Back, top and bottom of a busway plug's earthed enclosure. Indoors; 1,500 a year. Millimetres from the outer back's centre: x right, y up, z forward.

End walls fit inside, outer faces x ±213, y ±233.5; M6 screws at x ±201: back y ±150, top and bottom z 35/175.

Cover: inside 429 x 473, face z 220.5. Hinge rivets, 4 mm, below: x ±102, ±130, ±158, z 180.6, 176.6, 180.6; the cover's own reach inside from z 201.9.

Above: latch studs, 8 mm, x ±70, z 188; spring-bracket rivets, 4 mm, x -111/-125, z 190.

Back: pan, M6, (±159, -115/150); stab block, shrouds within x -93 to 73, y ±55, 4.8 mm screws (±126, ±60); ground plates, M6 from outside, (28/64, ±76); pin bracket likewise, (138, ±13); ground lug, M6, (-110, -190), rib at (-80, -190); interlock hook on the right wall, x 200 to 205, y -81 to -54.

The plug weighs 277 N.

One earthed shell has to tie two end walls together and locate everything on its back. It is 1.5 mm DC01 sheet, punched on a turret and folded into a U. With open ends it needs only two bends and has no corners to weld. At 426 x 470 it leaves 1.5 mm all round inside the cover. The weight asks little: 277 N over twelve end-wall screws averages 23 N each.

A 184 x 122 window passes all four stab shrouds. The interlock hook arrives sideways with the right wall, so its slot is open at the edge. Two notches in the lower rim, 80 wide and 20 deep, clear the cover's rivets.

End-wall and pan screws pass through 6.6 mm holes. Ground plates and pin bracket are screwed on from outside, so their 8.7 mm holes take clinch nuts. The powder coat is masked where earth parts touch. The edges of outline and windows are broken 0.3 mm.

CAD program (CadQuery, mm):

```python
"""Box."""

import cadquery as cq

BUTT_HINGE_L = 75  # length along the pin
BUTT_HINGE_HX = [12.4, 16.4, 12.4]  # each hole of a leaf: from the pin's axis
BUTT_HINGE_HY = [-28, 0, 28]  # each hole of a leaf: along the pin, from the middle
WIDTH, HEIGHT, DEPTH = 432, 476, 222
SHEET = 1.5
FRAME_T = 3
LEVER = 4
EDGE_BREAK = 0.3  # on the cut edges of cover, box and walls
COVER_EDGE = 25
RIVET_HOLE = 4.2
BOX_X, BOX_Y, RIM = WIDTH / 2 - 2 * SHEET, HEIGHT / 2 - 2 * SHEET, DEPTH - SHEET
WALL_SCREW_X = 201
M6_HOLE = 6.6
CLINCH_HOLE = 8.7
TAPPING_HOLE = 5.6
HINGE_X = 130
HINGE_HOLES = list(zip(BUTT_HINGE_HY, BUTT_HINGE_HX))
HINGE_Z = DEPTH - COVER_EDGE - 4
PAN_W = 294
PAN_FOOT = 24
LATCH_STUDS = [(-70, 188), (70, 188)]
LATCH_SPRING = (-98, 222, 212)
GROUND_X = 46
GROUND_SCREW_Y = 76
GROUND_PITCH = 36
BLOCK_X = -10
WINDOW = (184, 122)
LUG_W = 24
LUG_BARREL = (-32, -10)
LUG_RIB = LUG_BARREL[0] + 4  # keeps the lug from turning
GROUND_LUG = (-110, -190)
TAIL = 8
WALL_GRIP = SHEET + FRAME_T
FRAME_X = BOX_X - WALL_GRIP
LEVER_LIFT = 4
LEVER_X = FRAME_X - LEVER_LIFT - LEVER
BUS_PIVOT = (-72, 96)
SIDES = (-1, 1)
WALL_SCREWS = [(s * WALL_SCREW_X, z) for s in SIDES for z in (35, 175)]
BACK_SCREWS = [(s * WALL_SCREW_X, y) for s in SIDES for y in (-150, 150)]
PAN_SCREWS = [(s * (PAN_W + PAN_FOOT) / 2, y) for s in SIDES for y in (-115, 150)]
GROUND_SCREWS = [(GROUND_X + s * GROUND_PITCH / 2, t * GROUND_SCREW_Y) for t in SIDES for s in SIDES]
PIN_SCREWS = [(138, s * 13) for s in SIDES]
BLOCK_SCREWS = [(s * 126, t * 60) for s in SIDES for t in SIDES]  # earthed, so they stand well off the straps
HINGE_RIVETS = [(s * HINGE_X + x, HINGE_Z - z) for s in SIDES for x, z in HINGE_HOLES]
LATCH_RIVETS = [(LATCH_SPRING[0] - x, 190) for x in (13, 27)]


def block(x, y, z):
    return cq.Workplane("XY", origin=(x[0], y[0], z[0])).box(x[1] - x[0], y[1] - y[0], z[1] - z[0], centered=False)


def back_holes(d, places, reach=6):
    return cq.Workplane("XY").pushPoints(places).circle(d / 2).extrude(reach, both=True)


def wall_holes(d, places, y, reach=6):
    return cq.Workplane("XZ", origin=(0, y, 0)).pushPoints(places).circle(d / 2).extrude(reach, both=True)


def break_edges(sheet):
    """Breaks both sides of a sheet's outline and windows."""
    def is_corner(edge):
        return abs(edge.Length() - SHEET) < 0.01

    return (
        sheet.faces("%PLANE")
        .filter(lambda face: any(is_corner(edge) for edge in face.Edges()))
        .edges()
        .filter(lambda edge: not is_corner(edge))
        .chamfer(EDGE_BREAK)
    )


inside = (
    cq.Workplane("XY", origin=(0, 0, SHEET))
    .box(WIDTH, 2 * (BOX_Y - SHEET), DEPTH, centered=(True, True, False))
    .faces("<Z").edges("|X").fillet(SHEET)
)
box = (
    cq.Workplane("XY")
    .box(2 * BOX_X, 2 * BOX_Y, RIM, centered=(True, True, False))
    .faces("<Z").edges("|X").fillet(2 * SHEET)
    .cut(inside)
)

box = box.cut(cq.Workplane("XY", origin=(BLOCK_X, 0, 0)).box(*WINDOW, 4 * SHEET))
box = box.cut(block((LEVER_X - 1, BOX_X), (BUS_PIVOT[0] - 12, BUS_PIVOT[0] + 20), (0, SHEET)))  # way out for the busway hook
box = box.cut(
    cq.Workplane("XY", origin=(0, -BOX_Y, RIM))
    .pushPoints([(s * HINGE_X, 0) for s in SIDES])
    .box(BUTT_HINGE_L + 5, 4 * SHEET, 40)  # room for the cover's hinge rivets
)

box = (
    box.cut(wall_holes(M6_HOLE, WALL_SCREWS, BOX_Y))
    .cut(wall_holes(M6_HOLE, WALL_SCREWS, -BOX_Y))
    .cut(back_holes(M6_HOLE, BACK_SCREWS + PAN_SCREWS + [GROUND_LUG]))
    .cut(back_holes(TAPPING_HOLE, BLOCK_SCREWS))
    .cut(wall_holes(RIVET_HOLE, HINGE_RIVETS, -BOX_Y))
    .cut(wall_holes(RIVET_HOLE, LATCH_RIVETS, BOX_Y))
    .cut(wall_holes(TAIL + 0.2, LATCH_STUDS, BOX_Y))
    .cut(back_holes(CLINCH_HOLE, GROUND_SCREWS + PIN_SCREWS))
)
box = box.cut(
    cq.Workplane("XY", origin=(GROUND_LUG[0] - (LUG_RIB - 2.5), GROUND_LUG[1], 0))
    .box(6, LUG_W + 1, 4 * SHEET)  # takes the lug's rib
)

result = break_edges(box)
```
